Between the aluminium skirt of a mobile robot and a lit wall set back from it there is a ledge to be closed, over the front half of the body. Measured from the robot's centre, the skirt's outside lies 380 mm to each side and 600 mm ahead with 40 mm corners, and its upper edge, which carries this piece, is 154 mm above the floor; the lit wall rises through at 364 mm to each side and 380 mm ahead, with 70 mm corners. A laser scanner's head, 90 mm in diameter, stands through the ledge 540 mm ahead on the centre line and looks out from 171 mm above the floor upward, so nothing may rise into its view; hands brush the outer edge, and 300 robots are built a year.

A flat piece does this job, so I laser-cut it from 3 mm 5052 sheet, which can be welded to an aluminium skirt. Its top lies at 157 mm, 14 mm below the scanner's view.

The outline follows the skirt. The inner cut-out follows the lit wall with 1 mm of play, so its corners have a 71 mm radius. This leaves a shelf 219 mm deep in front and two side strips only 15 mm wide; the strips are not weak in use, because the skirt stands under their whole length.

The scanner's hole is 96 mm, 3 mm clear all round. The 3 mm thickness also leaves enough metal to round the outer top edge to 2 mm with a router, where hands touch it. The ends stop 0.6 mm short of the robot's middle for the seam to the rear half.

The model, in CadQuery:

```python
"""Front deck."""

import cadquery as cq

WIDTH, LENGTH, CORNER = 760, 1200, 40
SEAM = 1.2  # between neighbouring covers
DECK_Z = 157
TOP_Z = 255
DECK_T, DECK_EDGE = 3, 2
BAND_X = 364
BAND_FRONT = -380
BAND_FRONT_R = 70
BAND_PLAY = 1
SCANNER_Y, SCANNER_HOLE = -540, 96


def deck():
    """Half of the shelf between skirt and light band."""
    x, y = BAND_X + BAND_PLAY, BAND_FRONT - BAND_PLAY
    shelf = (
        cq.Workplane("XY", origin=(0, -LENGTH / 2, DECK_Z - DECK_T))
        .box(WIDTH, (LENGTH - SEAM) / 2, DECK_T, centered=(True, False, False))
        .edges("|Z and <Y")
        .fillet(CORNER)
        .faces(">Z")
        .edges("not >Y")
        .fillet(DECK_EDGE)
    )
    bay = (
        cq.Workplane("XY", origin=(0, y, 0))
        .box(2 * x, SEAM / 2 - y, TOP_Z, centered=(True, False, False))
        .edges("|Z and <Y")
        .fillet(BAND_FRONT_R + BAND_PLAY)
    )
    return shelf.cut(bay)


result = (
    deck()
    .faces(">Z")
    .workplane(origin=(0, 0, DECK_Z))
    .pushPoints([(0, SCANNER_Y)])
    .hole(SCANNER_HOLE, DECK_T)
)
```
